Three places on a table tennis ball launcher are tightened and released by bare fingers, all on M5 studs. Two hold the ball column down on its hopper, and one clamps the tilt of the throwing head. One piece is to serve all three.

- Column studs: M5, standing 13.2 mm above a plastic ear with a 5.4 mm wide open slot. The ear's rear edge is 7.9 mm from the stud's axis.
- Tilt stud: M5, standing 9.9 mm beyond a steel wave washer 10 mm across.
- The tilt clamp needs 100 N along the stud, reached by finger force alone.
- It is turned often, by dry or sweaty hands, and stays in view.
- 12,000 a year.

100 N on an M5 thread takes about 0.2 × 0.005 × 100 = 0.1 N m. On a 13 mm knob that is 15 N at the rim, which fingers manage if they don't slip, so the outside has a straight knurl.

The 13 mm diameter also covers the 10 mm washer and bridges the 5.4 mm slot, yet stays 1.4 mm inside the ear's edge. At 12 mm high there is room for two fingertips. The column studs fill the thread from end to end, and the tilt stud fills 9.9 mm of it.

It is a plain round piece, so it is turned, knurled, tapped through and parted from bar in one setting. C360 brass cuts cleanly and runs well on a steel stud. Nickel plating protects it from sweat. A 0.6 mm chamfer takes the sharp edge off the outer end.

CAD program (CadQuery, mm):

```python
"""Thumb nut. Straight-knurled, tapped M5 through."""

import cadquery as cq

KNOB_D, KNOB_H, KNOB_CHAMFER = 13, 12, 0.6

result = (
    cq.Workplane("XY")
    .circle(KNOB_D / 2)
    .circle(2.5)
    .extrude(KNOB_H)
    .faces(">Z")
    .edges(cq.selectors.RadiusNthSelector(-1))
    .chamfer(KNOB_CHAMFER)
)
```
